Locking clamp pliers are set to the work by a screw at the rear of the fixed handle. Measure from the screw's front end.

- It runs in a tapped collar, M10 × 1.5 and 11 mm long. The collar's rear face is 47.4 mm from the front end when the screw is fully in, and 10 mm when it is fully out.
- The front end pushes a hardened link, 5 mm thick with a 15 mm radius, with 7.1 kN.
- Turned by finger and thumb; for extra force, by a screwdriver shank 8 mm across, passed through it.
- It must hold its setting under load and be easy to spot.
- Used in damp and dust. Paint must not get into the thread.
- 100,000 a year.

The thread's lead angle is about 3°, so friction holds the setting without a lock nut. Its core of some 52 mm² carries 7.1 kN at about 137 MPa. The front end is the harder case, so the C45 is hardened to 38 HRC. A 1 mm chamfer leaves a flat 8 mm across for the link.

Head and shank are cold headed in one piece and the thread is rolled, which is quick and wastes no metal. The thread is 53 mm long, against the 47.4 mm needed. The shank runs on to 55.5 mm at rolling diameter, so the head stays 8 mm clear of the collar.

The head is a flat eye, 7 mm thick and 28 mm long, for finger and thumb. Its 12 × 9.5 mm hole passes the 8 mm shank with room to tilt. The screw is zinc plated. Only the head and the 2.5 mm of plain shank next to it are painted red; the whole thread is masked.

CAD program (CadQuery, mm):

```python
"""Eye screw."""

import cadquery as cq

THREAD, PITCH, SHANK_L, THREAD_L, TIP_CHAMFER = 10, 1.5, 55.5, 53, 1
ROLL_D = THREAD - 0.65 * PITCH  # the blank that the thread is rolled on
EYE_T, EYE_L, EYE_HOLE, EYE_HOLE_R, EYE_HOLE_X = 7, 28, (12, 9.5), 4, 15.5
EYE_SIDE = [(0, ROLL_D / 2, 0), (8.5, 9.5, 14), (19, 10.5, 20), (27, 8, 1.5), (EYE_L, 3, 15), (EYE_L, 0, 0)]


def eye_profile():
    """Half the outline of the screw's head, from the end of the shank."""
    corners = [(x, y) for x, y, _ in reversed(EYE_SIDE)]
    sketch = cq.Sketch().polygon([(0, 0), *corners, (0, 0)])
    for x, y, radius in EYE_SIDE:
        if radius:
            sketch.vertices(cq.selectors.NearestToPointSelector((x, y, 0))).fillet(radius).reset()
    return sketch


eye = (
    cq.Workplane("XY", origin=(SHANK_L, 0, 0))
    .placeSketch(eye_profile())
    .revolve(360, (0, 0, 0), (1, 0, 0))
    .intersect(cq.Workplane("XY").box(200, 30, EYE_T))  # the flats start at a small shoulder instead of a ramp
)
eye_hole = (
    cq.Workplane("XY", origin=(SHANK_L + EYE_HOLE_X, 0, 0))
    .box(*EYE_HOLE, 2 * EYE_T)
    .edges("|Z")
    .fillet(EYE_HOLE_R)
)
shank = (
    cq.Workplane("XY")
    .polyline([(0, 0), (SHANK_L, 0), (SHANK_L, ROLL_D / 2), (THREAD_L, ROLL_D / 2), (THREAD_L, THREAD / 2),
               (TIP_CHAMFER, THREAD / 2), (0, THREAD / 2 - TIP_CHAMFER)])
    .close()
    .revolve(360, (0, 0, 0), (1, 0, 0))
)

result = eye.cut(eye_hole).union(shank)
```
